At the bottom of an exoskeleton's shank a tube has to be joined to a ball-jointed rod end. Design the piece between them; 200 a year.

Datum: the tube's lower end.

- Tube: 16 mm outside, 11 inside. Two 3 mm spring pins, 20 long, cross it fore and aft, 12.5 and 18 above its end.
- Rod end: male M8 × 1.25 with 25 mm of thread. Its ball centre is 32 below the datum, and the thread's tip reaches 10 above it.
- A jam nut, 13 across flats, locks the rod end from below; its upper face is 11 below the datum.

The leg pushes down with 345 N, and a misstep doubles that. In the swing the joint only carries the foot piece. It works just above the ground, in mud, ash and water.

The push should not go through the pins. So the tube stands on a floor inside the collar: 690 N over its 106 mm² section is only 6.5 MPa. The pins just keep it from pulling out or turning.

It is turned from 7075 bar and anodised. The outside is 20 mm, the length of the pins, so they end flush. The seat is bored 16.1 and 22 deep, which leaves a wall just under 2 mm and holds the tube to 4 mm above the upper pin's centre.

Below the floor are 11 mm of M8 thread, about 1.4 diameters, down to the jam nut's face. The rod end's tip passes through into the tube's 11 mm bore without touching it. The whole collar is 33 long. A 1.5 mm chamfer breaks its lower edge.

CAD program (OpenSCAD, mm):

```openscad
// Ankle collar. z runs up from its lower face; the tube's lower end, the brief's datum, stands at z = 11.

$fn = 96;

CHAMFER = 0.5;
ROD_D = 16;
COLLAR_D = 20;
COLLAR_L = 33;
COLLAR_SEAT = ROD_D + 0.1;
COLLAR_BORE = 22;
COLLAR_PIN_D = 3;
COLLAR_PINS = [23.5, 29];
ROD_END_D = 8;
eps = 0.01;

COLLAR_OUTSIDE = [
    [COLLAR_D / 2 - 1.5, 0],
    [COLLAR_D / 2, 1.5],
    [COLLAR_D / 2, COLLAR_L - CHAMFER],
    [COLLAR_D / 2 - CHAMFER, COLLAR_L]
];
COLLAR_INSIDE = [
    [COLLAR_SEAT / 2 + CHAMFER, COLLAR_L],
    [COLLAR_SEAT / 2, COLLAR_L - CHAMFER],
    [COLLAR_SEAT / 2, COLLAR_L - COLLAR_BORE]
];

// A round piece from its half section [radius, z].
module turned(profile) {
    rotate_extrude()
        polygon(profile);
}

module collar() {
    difference() {
        turned(concat(
            [[ROD_END_D / 2, 0]],
            COLLAR_OUTSIDE,
            COLLAR_INSIDE,
            [[ROD_END_D / 2, COLLAR_L - COLLAR_BORE]]
        ));
        for (z = COLLAR_PINS)
            translate([0, 0, z])
                rotate([90, 0, 0])
                    cylinder(d = COLLAR_PIN_D, h = COLLAR_D + 2 * eps, center = true);
    }
}

collar();
```
